Turned by a knob, this part moves the brass saddle of a torch slide through 50 mm and must hold up to 45 N along its axis when the hand lets go. Starting at the inner face of the head plate, a flush bronze bush of 6 mm bore and 6 mm length sits in the plate, which is 9 mm thick and followed by a 2 mm washer and the knob, whose bore is 6 mm wide for 19 mm and then tapped M5 for 11 mm; the other way, the saddle has a 30 mm long M8 thread, and 80 mm from the start a foot plate has a blind 6 mm bearing hole 5.2 mm deep. The slide is open to dust and damp, and production takes 800 a year.

The M8 thread climbs 1.25 mm a turn, a lead angle of 3.2 degrees. Brass on steel has a friction angle of about 8 degrees, so the load cannot turn the screw back.

Where the thread ends, a shoulder steps down to a 5.94 mm journal and bears on the bronze bush. It takes thrust one way; the knob on its washer takes it the other way. The journal runs 28 mm, through bush, plate and washer into the knob. An M5 stud follows and ends 46.5 mm from the shoulder, long enough to leave thread for a lock nut behind the knob.

At the foot a journal 5 mm long only centres the screw. Its shoulder stays 0.2 mm off the plate and its tip 0.4 mm off the hole's floor, so the screw cannot jam between the plates.

Stainless 303 cuts freely and resists rust. The screw is slender, 131 mm long, so it is turned against a tailstock.

The model, in FreeCAD:

```python
"""Lead screw. M8; its shoulder bears on the bush in the head plate at z = 0."""

import FreeCAD as App
import Part
from FreeCAD import Vector

LEAD_IN = 0.5
RUN = 0.03  # play of a running fit, off the shaft
SLIDE_L = 80
LEAD_D, JOURNAL_D, FOOT_JOURNAL, KNOB_SHOULDER, LEAD_TIP = 8, 6, 5, 28, 46.5


def turned(*outline):
    """Revolves an outline of (radius, z) corners about z; a third number chamfers that corner."""
    corners = [Vector(corner[0], 0, corner[1]) for corner in outline]
    points = []
    for i, (r, z, *edge) in enumerate(outline):
        corner = corners[i]
        if edge:
            for neighbour in (corners[i - 1], corners[(i + 1) % len(corners)]):
                points.append(corner + (neighbour - corner).normalize() * edge[0])
        else:
            points.append(corner)
    section = Part.Face(Part.makePolygon(points + [points[0]]))
    return section.revolve(Vector(0, 0, 0), Vector(0, 0, 1), 360)


r, end = (JOURNAL_D - 2 * RUN) / 2, 0.2 - SLIDE_L
screw = turned((0, end - FOOT_JOURNAL), (r, end - FOOT_JOURNAL, LEAD_IN), (r, end), (LEAD_D / 2, end, LEAD_IN), (LEAD_D / 2, 0, 0.3), (r, 0), (r, KNOB_SHOULDER), (2.5, KNOB_SHOULDER), (2.5, LEAD_TIP, LEAD_IN), (0, LEAD_TIP))

result = screw
Part.show(result)
```
